On each side of a scraper robot, a tie rod is anchored to the tub's flat steel front wall, and this part holds the anchor's pivot 35.8 mm in front of that wall. The pivot is a 16 mm shoulder screw with an M12 thread 18 mm long, and a washer of 28 mm outside diameter lies round its shoulder on the part's end face; the rod pulls sideways, centred 9.3 mm beyond that face, with up to 11 kN when a cow treads on the scraper. It is sprayed with slurry, never has to come off the wall, and 160 are needed a year.

This is a short cantilever, so its root decides the diameter. The pull acts 35.8 + 9.3 = 45 mm from the wall and bends the root with 11 kN × 45 mm = 495 N m. Round bar of 31.75 mm has a section modulus of 3,140 mm³, which gives 158 MPa, below the yield of S235.

The same diameter leaves a flat end face 29.75 mm across inside its 1 mm chamfer, so the whole 28 mm washer is supported. The M12 hole is 24 mm deep for an 18 mm thread, so the screw's shoulder seats before the thread runs out. The last 12 mm at the wall stay solid, where the bending is greatest.

It is turned and tapped from bright bar, then welded to the wall and painted with the tub. Mild steel suits the weld.

The part in CadQuery (millimetres):

```python
"""Tie rod boss."""

import cadquery as cq

T13 = 12.7
TUB_END = 475
SLIDE_Y = 525
SLEEVE_D = 57.15
FLAP_BUSH = (50, 58, 40, 66, 4)
BEAM_W = 152.4
BEAM_Y = SLIDE_Y + SLEEVE_D / 2
BLADE_Y = BEAM_Y + BEAM_W
FLAP_SLEEVE_L = 174
FLAP_PLAY = 0.5
FLAP_Y = BLADE_Y + 12 - FLAP_SLEEVE_L  # rear end of the flap's sleeve
LEVER_Y = FLAP_Y - FLAP_BUSH[4] - FLAP_PLAY - T13
ROD_PIN_L = 16
ROD_THREAD = 12
BOSS_D = 31.75
BOSS_DEEP = 24
ROD_Y = LEVER_Y - ROD_PIN_L

d = BOSS_D
length = ROD_Y - TUB_END
thread = ROD_THREAD
depth = BOSS_DEEP

post = (
    cq.Workplane("XY")
    .circle(d / 2)
    .extrude(length)
    .faces(">Z")
    .chamfer(1)
    .faces(">Z")
    .workplane(origin=(0, 0, length))
    .hole(thread, depth)
)

result = post
```
